In a flooded thruster, this part holds the motor in the middle of a 60 mm duct while water flows past both ways. Positions count along the axis from the duct's middle, toward the motor's fixed end. The duct has three holes for 2.5 mm screws at 16 mm, 120 degrees apart. The motor's bearing tube, 8 mm across, passes through the part, and its 31 mm flange bears on it at 10 mm. Two M2.5 screws, 10 mm off the axis, clamp a 31 mm tail cone and the part to that flange. A 3.6 mm cable leaves the motor at 2.5 mm, in line with one duct hole and at 90 degrees to both clamping screws, and must not flutter into the propeller, whose 31.5 mm hub begins 1 mm beyond the middle. Thrust is 12 N, peak torque 0.22 N·m. Forty are made a year, for salt water.

Three slim arms, a hub and a cable holder in one piece suit printing in nylon powder: no tool, and no corrosion.

The hub is 31 mm across, flush with flange and cone, and 12 mm long, so it is centred on the duct's screw holes. Its bore is 8.3 mm, and two 2.9 mm holes pass the clamping screws.

The arms are ellipses, 11.5 mm along the flow and 6 mm across, alike for both directions. If one arm took all 12 N, its root would see 172 N·mm / 78 mm³ = 2.2 MPa. The peak torque bends the arms the thin way: all of it on one root would add 220 N·mm / 41 mm³ = 5.4 MPa. Printed nylon bears about 40 MPa. The arms end 0.15 mm short of the duct and have 2.1 mm pilot holes, 8 mm deep, for thread-forming screws.

One arm carries a fin, 6.4 mm thick, that reaches along the axis to the cable. The cable snaps through a 3.1 mm mouth into a 3.7 mm eye and is held right across the stream. The fin starts 17 mm off the axis and ends 0.5 mm short of the turning hub.

The model, in build123d:

```python
"""Tunnel spider. z = 0 is the duct's middle, and z runs toward the propeller: positions toward the motor's fixed end are negative."""

import math
from build123d import *

CLEAR = {2.5: 2.9, 3: 3.4, 4: 4.5, 5: 5.5, 10: 10.2}  # clearance holes
PRINT_PLAY = 0.3  # on the diameter, where a printed piece is located
TUNNEL_D = 60
LINER_L = 108


def sin(degrees):
    return math.sin(math.radians(degrees))


def cos(degrees):
    return math.cos(math.radians(degrees))


POD_D = 31
SPIDER_FROM, SPIDER_TO, ARM_T, ARM_ANGLES = -22, -10, 6, (0, 120, 240)
ARM_PILOT, ARM_PILOT_L = 2.1, 8  # for thread-forming screws of 2.5
ARM_Z = (SPIDER_FROM + SPIDER_TO) / 2
TUBE_D = 8
FLANGE_TO = -5
LEAD_OUT = 5
TUNNEL_LEAD_D = 3.6
LEAD_Z = FLANGE_TO + LEAD_OUT / 2
FIN_FROM, FIN_TO, FIN_T, FIN_MOUTH = 17, 0.5, 6.4, 3.1  # one arm's fin holds the lead across the stream: its inner radius, edge, thickness and catch
CONE_SCREW_R = 10


def frame(origin, x_dir, z_dir):
    return Location(Plane(origin=origin, x_dir=x_dir, z_dir=z_dir))


def radial(z, angle, r):
    """On a cylinder about Z: z outward, x along the cylinder."""
    return frame((r * cos(angle), r * sin(angle), z), (0, 0, 1), (cos(angle), sin(angle), 0))


def polar(r, angle, z=0):
    return Pos(r * cos(angle), r * sin(angle), z)


DOWN = (Align.CENTER, Align.CENTER, Align.MAX)
CUT = Mode.SUBTRACT
ARM_R = (TUNNEL_D - PRINT_PLAY) / 2
TUNNEL_ARM_ENDS = [radial(ARM_Z, angle, ARM_R) for angle in ARM_ANGLES]
CONE_SCREWS = [polar(CONE_SCREW_R, angle) for angle in (90, 270)]

length = SPIDER_TO - SPIDER_FROM
with BuildPart() as spider:
    with BuildSketch(*[Plane(radial(ARM_Z, angle, 0)) for angle in ARM_ANGLES]):
        Ellipse(length / 2 - 0.25, ARM_T / 2)
    extrude(amount=TUNNEL_D)
    with BuildSketch(Plane(radial(0, 0, FIN_FROM))):
        with Locations((ARM_Z, 0)):
            RectangleRounded(FIN_TO - ARM_Z, FIN_T, 1.2, align=(Align.MIN, Align.CENTER))
        with Locations((LEAD_Z, 0)):
            Circle(TUNNEL_LEAD_D / 2 + 0.05, mode=CUT)
            Rectangle(FIN_T, FIN_MOUTH, align=(Align.MIN, Align.CENTER), mode=CUT)
    extrude(amount=TUNNEL_D)
    with Locations((0, 0, ARM_Z)):
        Cylinder(ARM_R, LINER_L, rotation=(0, 0, 60), mode=Mode.INTERSECT)
        Cylinder(POD_D / 2, length, rotation=(0, 0, 60))
    Hole((TUBE_D + PRINT_PLAY) / 2)
    with Locations(*CONE_SCREWS):
        Hole(CLEAR[2.5] / 2)
    with Locations(*TUNNEL_ARM_ENDS):
        Cylinder(ARM_PILOT / 2, ARM_PILOT_L, align=DOWN, mode=CUT)

result = spider.part
```
